- Slides a drone's battery in and out through the front of the fuselage, and holds it in flight.
- Datum: the rails' end stop, x forward. A removable frame closes the front at x 304.
- The rails' grooves are 92.6 mm apart at the bottom and 4.6 mm high; their inner edges are 84 mm apart. At the front, the fuselage's skin lies 14.8 mm below the grooves' floor.
- Battery: in a stiff case, 195 × 77 × 66 mm, 2.1 kg. Its centre lies at x 195, and must move back in steps to x 108 to balance heavier payloads.
- Two stop blocks, 10 mm long, hold its ends. Each has two M3 screws, 40 mm apart across.
- Two straps, 20 mm wide, go round pack and tray in every place.
- 4 g in flight, up to 10 g as the parachute opens.
- Crews pull it out by hand, with gloves in winter.
- 20 a year.

A flat plate in two grooves is the simplest slide, so I laser-cut it from 4 mm birch plywood, 303.7 × 92 mm. That leaves 0.3 mm at the front and at each side. Corners chamfered by 2 mm help it find the rails.

Each stop block has four pairs of 3.4 mm holes, 29 mm apart, which covers the 87 mm of travel. Four pairs of strap slots, 22 × 4 mm, leave at least two pairs usable wherever the pack sits. They end 2 mm inside the rails.

Four long windows, 64 × 26 mm, save weight. Along the centre line they leave as little as 20 mm of wood under the pack. At 10 g the pack presses with 206 N. A soft load, spread between the rails, would bend that wood to 206 × 84 / 8 / 53 = 41 MPa; the stiff case bears close to the rails instead, so the tray needs no ribs.

Crews pull the tray out by a loop of cord. With the pack right forward, the only other grip is the front window's edge from below, 4 mm deep, and a gloved finger, some 20 mm thick, doesn't fit in the 14.8 mm under it. So the tray has two 4 mm holes at x 298, 34 mm either side of the middle and clear of the stop block, with 200 mm of 3 mm cord between them. A plain overhand knot under each hole holds the cord. Drawn forward round three gloved fingers, the loop stands some 60 mm out from the tray; in flight it is folded up against the pack.

The part in build123d (millimetres):

```python
"""Battery tray. It stops on the rails' ends, and the nose's frame shuts it in.
Here x runs aft, from the wing's leading edge; the rails' end stop is at x -97."""

from build123d import *

SLIDE = 0.3
PLY = 3
FLOOR_PLY = 4
M3_CLEAR = 3.4
NOSE_FRAME_X = -404
TRAY_X0 = NOSE_FRAME_X + PLY + SLIDE
TRAY_X1 = -97
TRAY_W = 92
BATTERY_L = 195
BATTERY_W = 77
BATTERY_X = -292
STOP_L = 10
STOP_SCREWS = 40
STOP_GAP = 0.5
TRIM_STEP, TRIM_STEPS = 29, 4  # a heavier payload is balanced by screwing the battery's stops further aft
STRAP_X = (-346, -288, -210, -152)
STRAP_W = 20
LOOP_X, LOOP_PITCH, LOOP_HOLE_D = -395, 68, 4  # for the pull loop, a 3 mm cord knotted underneath
STOPS_X = [BATTERY_X + way * ((BATTERY_L + STOP_L) / 2 + STOP_GAP) for way in (-1, 1)]

with BuildPart() as tray:
    with BuildSketch() as plan:
        with Locations(((TRAY_X0 + TRAY_X1) / 2, 0)):
            Rectangle(TRAY_X1 - TRAY_X0, TRAY_W)
        chamfer(plan.vertices(), 2)
        with Locations(*((x, 0) for x in STRAP_X)), GridLocations(0, BATTERY_W - 1, 1, 2):
            RectangleRounded(STRAP_W + 2, 4, 1, mode=Mode.SUBTRACT)
        with Locations(((TRAY_X0 + TRAY_X1) / 2, 0)), GridLocations(74, 0, 4, 1):
            SlotOverall(64, 26, mode=Mode.SUBTRACT)
        with Locations(*((x + k * TRIM_STEP, 0) for x in STOPS_X for k in range(TRIM_STEPS))), GridLocations(0, STOP_SCREWS, 1, 2):
            Circle(M3_CLEAR / 2, mode=Mode.SUBTRACT)
        with Locations((LOOP_X, 0)), GridLocations(0, LOOP_PITCH, 1, 2):
            Circle(LOOP_HOLE_D / 2, mode=Mode.SUBTRACT)
    extrude(amount=FLOOR_PLY)

result = tray.part
```
